A hand pump on a palletizing arm's carriage feeds a grease distributor, which has to stand above the carriage's upper edge. It needs a mount.

Heights count from that edge.

- The distributor is 122 mm wide at its fixing lugs and 14 mm thick, and weighs 0.42 kg. Its two 5.5 mm holes are 108 mm apart, at a height of 59 mm.
- Its outlets point down and end 21 mm below the edge.
- The carriage's front is a flat steel face, 17 mm thick. Only its top 30 mm are free; the arm's root begins below.
- A cover passes 20 mm behind the carriage's front face.
- The mount must be removable with the distributor and its six hoses in place.
- The carriage starts and stops at up to 600 mm/s all day.
- 200 a year.

Half a kilogram on a flat face needs only a flat plate: 5 mm S235, laser cut and powder coated, with no fold. It measures 158 x 95 mm. It laps the carriage by 25 mm, inside the free 30, and rises 70 mm above the edge to back the distributor's lugs.

The plate lies on the carriage's front face, so the cover still passes 20 mm behind it.

Two M6 screws hold it, 12 mm above its lower edge. They are 138 mm apart, wider than the 122 mm distributor, so a key reaches them with the distributor and all its hoses in place.

The distributor's screws go into two M5 threads in the plate itself. Five millimetres of thread are enough for this weight, and no nuts stand out behind, where the cover runs.

The part in build123d (millimetres):

```python
"""Distributor plate, seen from the front with y up.

The origin is the middle of its back, which lies on the carriage; the carriage's upper edge is at y = -22.5.
DISTRIBUTOR_V and HOLDER_V count from the carriage's lower edge, 420 below the upper one.
"""

from typing import NamedTuple
from build123d import *

DISTRIBUTOR_V = 479
HOLDER_W, HOLDER_H, HOLDER_T, HOLDER_V = 158, 95, 5, 395
DOWN = (0, 0, -1)
PITCH = {3: 0.5, 4: 0.7, 5: 0.8, 6: 1, 8: 1.25, 10: 1.5, 12: 1.75, 16: 2}
CLEAR = {3: 3.4, 4: 4.5, 5: 5.5, 6: 6.6, 8: 9, 10: 11, 12: 13.5, 16: 17.5}
COUNTERBORE = {5: 10, 6: 11, 8: 15, 10: 18}
DRILL_POINT = 0.3  # of the diameter


class Holes(NamedTuple):
    """Like holes that enter at the spots and run one way."""

    spots: list
    way: tuple
    d: float
    depth: float
    blind: bool = False
    thread: float = 0
    thread_depth: float = 0
    pitch: float = 0
    head: float = 0
    sunk: float = 0
    reamed: bool = False
    lead: float = 0


def clearance(m, spots, way, depth, sunk=0):
    return Holes(spots, way, CLEAR[m], depth, head=COUNTERBORE[m] if sunk else 0, sunk=sunk)


def tapped(m, spots, way, depth, blind=False, pitch=None):
    pitch = pitch or PITCH[m]
    return Holes(spots, way, round(m - pitch + 0.01, 1), depth + 3 * pitch * blind, blind, m, depth, pitch)


def drill(sets):
    """Cuts sets of holes into the part being built."""
    for h in sets:
        start = 0 if h.blind else -0.5
        bits = [(h.d, start, h.depth - start)]
        bits += [(h.thread, start, h.thread_depth - start)] * bool(h.thread) + [(h.head, start, h.sunk)] * bool(h.sunk)
        bit = Solid.make_cylinder(h.d / 2, h.depth - 2 * start, Plane.XY.offset(start))
        for d, a, b in bits[1:]:
            bit = bit.fuse(Solid.make_cylinder(d / 2, b - a, Plane.XY.offset(a)))
        if h.blind:
            bit = bit.fuse(Solid.make_cone(h.d / 2, 0, DRILL_POINT * h.d, Plane.XY.offset(h.depth)))
        if h.lead:
            bit = bit.fuse(Solid.make_cone(h.d / 2 + h.lead, h.d / 2, h.lead))
        add([bit.solid().moved(Location(Plane(spot, z_dir=h.way))) for spot in h.spots], mode=Mode.SUBTRACT)


HOLDER_HOLES = clearance(6, [(u, 12 - HOLDER_H / 2, HOLDER_T) for u in (10 - HOLDER_W / 2, HOLDER_W / 2 - 10)], DOWN, HOLDER_T)
DISTRIBUTOR_HOLES = clearance(5, [(u, 0, 14) for u in (-54, 54)], DOWN, 14)
HOLDER_TAPS = tapped(5, [(u, DISTRIBUTOR_V - HOLDER_V - HOLDER_H / 2, HOLDER_T) for u, _, _ in DISTRIBUTOR_HOLES.spots], DOWN, HOLDER_T)
width = HOLDER_W
height = HOLDER_H
thickness = HOLDER_T
corner = 5
holes = [HOLDER_HOLES, HOLDER_TAPS]

with BuildPart() as flat:
    with BuildSketch():
        RectangleRounded(width, height, corner)
    extrude(amount=thickness)
    drill(holes)

result = flat.part
```
